- Carries one monitor's power and video leads, each up to 7 mm thick, under a link of its arm.
- Datum: the link's flat underside, 24 mm wide between its rounded edges.
- Two 8 mm holes lie side by side across the link, 11 mm apart. The steel there is 2 mm thick, with 26 mm of free height above it.
- Snapped in by hand from below, with no access from inside. It mustn't turn or rattle when a lead is tugged.
- Leads with plugs on go in from the side.
- At most 25 mm below the link.
- Yearly need: 160,000, black, for indoor use.

Snapping in blind calls for barbed pegs, and a tough, springy plastic: PA6. Two pegs, one per hole, keep the clip from turning.

Each peg is an arrowhead 3 mm thick, whose two wings fold in through the hole and open behind the steel. They catch 0.7 mm beyond the hole's edge. Their backs slope at 45 degrees, so they bear on the rim and pull the foot up tight whatever the coating's thickness. A flat rib, 7.6 mm wide, centres the peg in its hole.

The foot is 23 x 16 mm: it fits the flat and covers both holes.

Below it hangs a loop of 1.6 mm wall, about 15 x 15 mm inside, which takes two 7 mm leads. It reaches 18.8 mm down. Two lips at the side leave a gap of about 2.5 mm; a lead pushes them apart and can't fall out.

The part in FreeCAD (millimetres):

```python
"""Link clip."""

import FreeCAD as App
import Part
from FreeCAD import Vector
from math import degrees, pi, radians, sin, sqrt, tan

SEAT_DRAFT = 0.6
DRAFT = 1
FIT = 0.2  # play of a peg's rib in its hole, on each side
TUBE_WALL = 2
CLIP_T = 1.6
LINK_CLIP = (19, 18, 7)
LINK_CLIP_W = 12
CLIP_FOOT = 23, 16  # of a link's clip: across and along the link
PEG_HOLE_D, PEG_W, PEG_H, STEM_T, WING_T = 8, 3, 10, 1.6, 1.2
PEG_EDGE = sqrt(PEG_HOLE_D**2 - PEG_W**2) / 2  # where a peg's wings meet the rim of its hole
BARB, WING_SET = 0.7, 0.15  # the barbs' backs slope at 45 degrees and bear on the rim: they draw the clip tight
LINK_PEGS = -5.5, 5.5  # two pegs keep a link's clip from turning
X, Y, Z = Vector(1, 0, 0), Vector(0, 1, 0), Vector(0, 0, 1)


def polygon(points):
    return Part.Face(Part.makePolygon(points + points[:1]))


def flank(at, side, thick, width, draft):
    """One side of a section that is thickest at x = 0 and drafted towards both ends."""
    end = at + side * (thick / 2 - width / 2 * tan(radians(draft)))
    return [end - X * (width / 2), at + side * (thick / 2), end + X * (width / 2)]


def section(at, side, thick, width, draft):
    return polygon(flank(at, side, thick, width, draft) + flank(at, -side, thick, width, draft)[::-1])


def round_end(tip, outward):
    """Half a turn of the loop's section about its tip."""
    half = flank(tip, outward.cross(X), CLIP_T, LINK_CLIP_W, DRAFT)
    half += [tip + X * (LINK_CLIP_W / 2), tip - X * (LINK_CLIP_W / 2)]
    return polygon(half).revolve(tip, X, 180)


def clip_loop(span, depth, lip, *root):
    """A cable loop below z = 0, from the points of its root round to a lip at -y."""
    y = span / 2
    points = [Vector(0, *p) for p in (*root, (y, -depth), (2.5 - y, -depth), (2.5 - y, lip - depth), (-1 - y, lip + 1 - depth))]
    radii = (1.5,) * (len(root) - 1) + (7, 5, 1.5)
    pieces = [round_end(points[0], (points[0] - points[1]).normalize())]
    last = points[0]
    for before, corner, after, radius in zip(points, points[1:], points[2:], radii):
        back, ahead = (before - corner).normalize(), (after - corner).normalize()
        angle = back.getAngle(ahead)
        setback = radius / tan(angle / 2)
        start, end = corner + back * setback, corner + ahead * setback
        centre = corner + (back + ahead).normalize() * (radius / sin(angle / 2))
        face = section(start, X.cross(back), CLIP_T, LINK_CLIP_W, DRAFT)
        pieces.append(face.extrude(last - start))
        pieces.append(face.revolve(centre, ahead.cross(back), degrees(pi - angle)))
        last = end
    outward = (points[-1] - last).normalize()
    face = section(last, X.cross(outward), CLIP_T, LINK_CLIP_W, DRAFT)
    pieces.append(face.extrude(points[-1] - last))
    pieces.append(round_end(points[-1], outward))
    return pieces[0].multiFuse(pieces[1:]).removeSplitter()


def clip_peg():  # an arrowhead above z = 0 that catches behind the link's wall
    root, stem, catch, tail = CLIP_T / 2, STEM_T / 2, PEG_EDGE + BARB, PEG_EDGE - 0.4
    ramp = TUBE_WALL - PEG_EDGE - WING_SET  # a point of the barb's back lies this much higher than it lies out
    half = [(stem, -root), (stem, PEG_H - 1.5), (1.8, PEG_H - 1.5), (catch - WING_T, catch + ramp), (tail - WING_T / 2, tail + ramp),
            (tail, tail + ramp), (catch, catch + ramp), (1.6 + WING_T, PEG_H)]
    outline = half + [(-y, z) for y, z in reversed(half)]
    peg = polygon([Vector(-PEG_W / 2, y, z) for y, z in outline]).extrude(X * PEG_W)
    web_w = PEG_HOLE_D - 2 * FIT
    web = Part.makeBox(web_w, STEM_T, root + TUBE_WALL, Vector(-web_w / 2, -STEM_T / 2, -root))  # centres it in its hole
    return peg.fuse(web).removeSplitter()


(across, along), (span, depth, _), top = CLIP_FOOT, LINK_CLIP, -CLIP_T / 2
clip = clip_loop(*LINK_CLIP, (3 - span / 2, 11 - depth), (-span / 2, top), (span / 2, top))

# the foot is drafted on all four sides: its plan and its side view, each extruded well past the other
foot_t = CLIP_T + 0.2
plan = section(Z * -10, Y, across, along, SEAT_DRAFT).extrude(Z * 20)
profile = section(Vector(0, -across, -foot_t / 2), Z, foot_t, along, SEAT_DRAFT).extrude(Y * (2 * across))
foot = plan.common(profile)

clip = clip.fuse(foot)
for y in LINK_PEGS:
    clip = clip.fuse(clip_peg().translated(Vector(0, y, 0)))

result = clip.removeSplitter()
Part.show(result)
```
